Warm air leaves a transformer case through a slot high in its cover. We need a baffle behind the slot, so that nothing goes straight in and drips run back out. The back of the cover and the sill of the slot are the datums.

- The slot is 1374 mm long and 116 mm high.
- A flat screen, 1394 mm long and 126 mm deep, lies level 166 mm above the sill, with its long edge against the cover. The baffle carries it; it weighs 1.1 kg.
- All air must pass the screen, with no open way round its ends.
- The passage behind the slot should be about as large as the slot.
- The baffle may reach 190 mm inward; live metal lies beyond.
- It is fixed to the cover, comes off with it, and must add little to a load that two people carry.
- 200 a year are needed, for indoor use.

A plate folded in two does both jobs: an upright wall stands in the straight path through the slot, and a floor drains outward. The floor rises inward from the sill at 10° to the level until it is 115 mm from the cover, and from there the wall runs up to the screen. A plain plate, sloping from the sill to the same place at 35° from the vertical, would be 1.6 kg lighter, and its passage would be as deep at the screen. Lower down it would be too narrow: from the upper edge of the slot square to the plate there would be only 116 × sin 35° = 66 mm, 57% of the slot's height. From the same edge it is 116 × cos 10° = 114 mm to the floor and 115 mm to the wall, so the passage is about as large as the slot all the way to the screen. At 117 mm overall the baffle keeps well inside the 190 mm allowed.

To get over its upper edge, even from the top of the slot, a probe must climb 50 mm in 115 mm, or 23°, and it then meets the screen.

- **Cheeks:** ends folded up from the floor, so that drips meet no seam along its sides, close the baffle against the cover. They are 1374 mm apart inside, so they do not narrow the slot. Their level tops carry the screen, together with the top of the wall. The wall laps behind their inner edges and is stitched to them, and a dab of weld closes the 4 mm relief at each corner of the floor.
- **Lip:** 25 mm of flat sheet below the sill lies on the cover for spot welds.

It is laser cut and bent from 2 mm steel sheet, about 7 kg, and is powder coated together with the cover.

The model, in build123d:

```python
"""Long baffle. The sill of the slot is at y = 0 and the back of the cover at z = 0; y points up, and the inside of the case lies toward -z."""

from math import cos, radians, sin, tan
from build123d import *

LENGTH = 1778
SHEET = 2
SLOT_IN = 202
FLOOR_RISE, WALL_IN = 10, 115  # the floor's angle to the level, and the wall's distance from the cover
BAFFLE_H, BAFFLE_LIP, RELIEF = 166, 25, 4


def outline(points):
    """A face through the points, looking up."""
    turn = sum(a[0] * b[1] - a[1] * b[0] for a, b in zip(points, [*points[1:], points[0]]))
    return Face(Wire.make_polygon(points if turn > 0 else points[::-1]))


def folded(points, thickness, radii):
    """The section of a folded sheet whose middle line runs through the points; radii: inside, one for all bends or one each."""
    points = [Vector(*p) for p in points]
    ways = [(b - a).normalized() for a, b in zip(points, points[1:])]
    lefts = [Vector(-w.Y, w.X) for w in ways]
    halves = [(a + b) * (thickness / 2 / (1 + a.dot(b))) for a, b in zip([lefts[0], *lefts], [*lefts, lefts[-1]])]
    rim = [p - h for p, h in zip(points, halves)] + [p + h for p, h in zip(points, halves)][::-1]
    with BuildSketch(mode=Mode.PRIVATE) as section:
        add(outline([(p.X, p.Y) for p in rim]))
        for k in range(1, len(points) - 1):
            radius = radii[k - 1] if isinstance(radii, tuple) else radii
            inward = halves[k] if ways[k - 1].cross(ways[k]).Z > 0 else -halves[k]
            fillet(section.vertices().sort_by_distance(points[k] + inward)[0], radius)
            fillet(section.vertices().sort_by_distance(points[k] - inward)[0], radius + thickness)
    return section.sketch


def channel(width, deep, thickness, radius):
    """The section of a folded channel: its back on the x axis, its flanges toward -y."""
    x, y = (width - thickness) / 2, -thickness / 2
    return folded([(-x, -deep), (-x, y), (x, y), (x, -deep)], thickness, radius)


span = LENGTH

width, rise = span - 2 * SLOT_IN + 2 * SHEET, radians(FLOOR_RISE)
knee = Vector(0, 0, -SHEET / 2)
heel = knee + Vector(0, WALL_IN * tan(rise), -WALL_IN)
slope = Plane(knee, x_dir=(1, 0, 0), z_dir=(0, sin(rise), -cos(rise)))
foot = heel.Y + RELIEF
# A cheek from the side, between cover, screen and wall, with a relief at each end of its bend
cheek = [(-SHEET, -RELIEF), (RELIEF, -RELIEF), (RELIEF, 0), (BAFFLE_H, 0),
         (BAFFLE_H, -WALL_IN), (foot, -WALL_IN), (foot, RELIEF - WALL_IN), (-SHEET, RELIEF - WALL_IN)]
with BuildPart() as part:
    extrude(slope.offset(-SHEET) * Pos(0, SHEET / 2) * channel(width, BAFFLE_H, SHEET, SHEET), BAFFLE_H)
    extrude(Plane.YZ * outline(cheek), width, both=True, mode=Mode.INTERSECT)
    section = [(-BAFFLE_LIP, knee.Z), (0, knee.Z), (heel.Y, heel.Z), (BAFFLE_H, heel.Z)]
    extrude(Plane.YZ * folded(section, SHEET, SHEET), width / 2 - 2 * SHEET, both=True)
    # Above its bend the wall is wider, and laps behind the cheeks
    with Locations((0, BAFFLE_H, -WALL_IN)):
        Box(width, BAFFLE_H - foot, SHEET, align=(Align.CENTER, Align.MAX, Align.MAX))

result = part.part
```
